A torch boom stands on a steel post with a Tr42 x 10 thread. The post is kept from turning, and an operator raises it by turning your nut by hand.

The nut rests on a flat steel washer, 57 inside and 78 outside. Below the washer's top face, a bore of 56.2 mm goes down 27 mm; the nut may use it for guidance. An M6 screw enters that bore from the side, 18 below the washer's top, and should keep the nut from rising. Three steel bars with 8 mm ends serve as handles and reach 105 from the axis.

Lifting takes 450 N. The post must not sink when the handles are let go. Its guide can also stick, and then the nut must be able to pull it down. Dry shop, dust, occasional grease. 60 a year.

Brass on a steel thread runs well with little grease, so I turn the nut from C360 hollow bar.

A 10 mm pitch on a mean diameter of 37 climbs at 4.9 degrees. With friction of 0.12 the thread's friction angle is 7.1, so the post stays where it is left. Lifting 450 N takes about 1.8 N m in the thread and 1.8 on the washer. That is 34 N at the end of one handle.

The body is 88 across and 36 high, which covers the washer and gives the three bars seats 15 deep. A neck of 56 x 26 enters the bore. Its groove, 50 across and 6.6 wide, takes the M6 screw with 0.6 of play, so the nut can also draw the post down. Between groove and thread a wall of 3.5 remains.

Both mouths have 6 x 45 degree chamfers past the thread's root. They leave no feather edge, and 50 of the nut's 62 mm is full thread.

CAD program (FreeCAD, mm):

```python
"""Capstan nut. A keeper screw runs in the groove of its neck, so that it also draws the post down against the friction in the bush."""

import math
import FreeCAD as App
import Part
from FreeCAD import Vector

SOCKET_TOP = 572
BUSH_FLANGE = 4
THRUST_T = 2
POST_D = 42
POST_PITCH = 10
POST_FOOT = 345
POST_PLAIN = 75
POST_RELIEF = 18
THREAD_CHAMFER = 6  # the threads of post and nut start from 45 degree chamfers that go past their roots
NUT_D = 88
NUT_H = 36
HANDLE_WAYS = (70, 190, 310)
NUT_Z = SOCKET_TOP + BUSH_FLANGE + THRUST_T
NUT_NECK_D = 56
NUT_NECK_L = 26
NUT_GROOVE_D = 50
KEEPER_Z = 560


def polar(r, angle, z):
    return Vector(r * math.cos(math.radians(angle)), r * math.sin(math.radians(angle)), z)


def turned(*corners):
    """A body of revolution about z. A corner is (diameter, z) or (diameter, z, chamfer)."""
    sharp, outline = [Vector(c[0] / 2, 0, c[1]) for c in corners], []
    for k, corner in enumerate(corners):
        here, sides = sharp[k], (sharp[k - 1], sharp[(k + 1) % len(sharp)])
        outline += [here + (side - here).normalize() * corner[2] for side in sides] if len(corner) > 2 else [here]
    section = Part.Face(Part.makePolygon(outline + outline[:1]))
    return section.revolve(Vector(0, 0, 0), Vector(0, 0, 1), 360)


def seat(d, depth, along, mouth):
    """A blind hole with a flat floor, H7."""
    return Part.makeCylinder(d / 2, depth, mouth, along)


def helical_groove(inner, outer, inner_w, outer_w, lead, z, turns):
    """A right-hand groove between two diameters, whose middle crosses +x at z."""
    corners = [
        Vector(inner / 2, 0, -inner_w / 2),
        Vector(outer / 2, 0, -outer_w / 2),
        Vector(outer / 2, 0, outer_w / 2),
        Vector(inner / 2, 0, inner_w / 2),
    ]
    section = Part.makePolygon(corners + corners[:1])
    helix = Part.Wire(Part.makeLongHelix(lead, lead * turns, inner / 2, 0))
    return helix.makePipeShell([section], True, True).translated(Vector(0, 0, z))


def flank(depth, angle):
    """How much wider a groove with that included angle is, after this depth."""
    return 2 * depth * math.tan(math.radians(angle / 2))


POST_GROOVE_Z = POST_PLAIN + POST_RELIEF - POST_PITCH
NUT_BORE, NUT_ROOT = POST_D - POST_PITCH, POST_D + 1
NUT_ROOT_W = POST_PITCH / 2 + 0.15 - flank(POST_PITCH / 4 + 0.5, 30)
NUT_GROOVE_Z = (POST_FOOT + POST_GROOVE_Z + POST_PITCH / 2 - NUT_Z) % POST_PITCH - 5 * POST_PITCH
HANDLE_SEAT = 15
NUT_KEEPER = (KEEPER_Z - NUT_Z - 3.3, KEEPER_Z - NUT_Z + 3.3)

low, high = NUT_KEEPER
nut = turned(
    (NUT_BORE, -NUT_NECK_L, THREAD_CHAMFER),
    (NUT_NECK_D, -NUT_NECK_L, 0.5),
    (NUT_NECK_D, low),
    (NUT_GROOVE_D, low),
    (NUT_GROOVE_D, high),
    (NUT_NECK_D, high),
    (NUT_NECK_D, 0),
    (NUT_D, 0, 1.5),
    (NUT_D, NUT_H, 3),
    (NUT_BORE, NUT_H, THREAD_CHAMFER),
)
nut = nut.cut(helical_groove(NUT_BORE - 1, NUT_ROOT, NUT_ROOT_W + flank((NUT_ROOT - NUT_BORE + 1) / 2, 30), NUT_ROOT_W,
                             POST_PITCH, NUT_GROOVE_Z, int(NUT_H / POST_PITCH) + 7))
for way in HANDLE_WAYS:  # the nut is placed a quarter turn round, with the post
    nut = nut.cut(seat(8, HANDLE_SEAT, polar(-1, way - 90, 0), polar(NUT_D / 2, way - 90, NUT_H / 2)))

result = nut
Part.show(result)
```
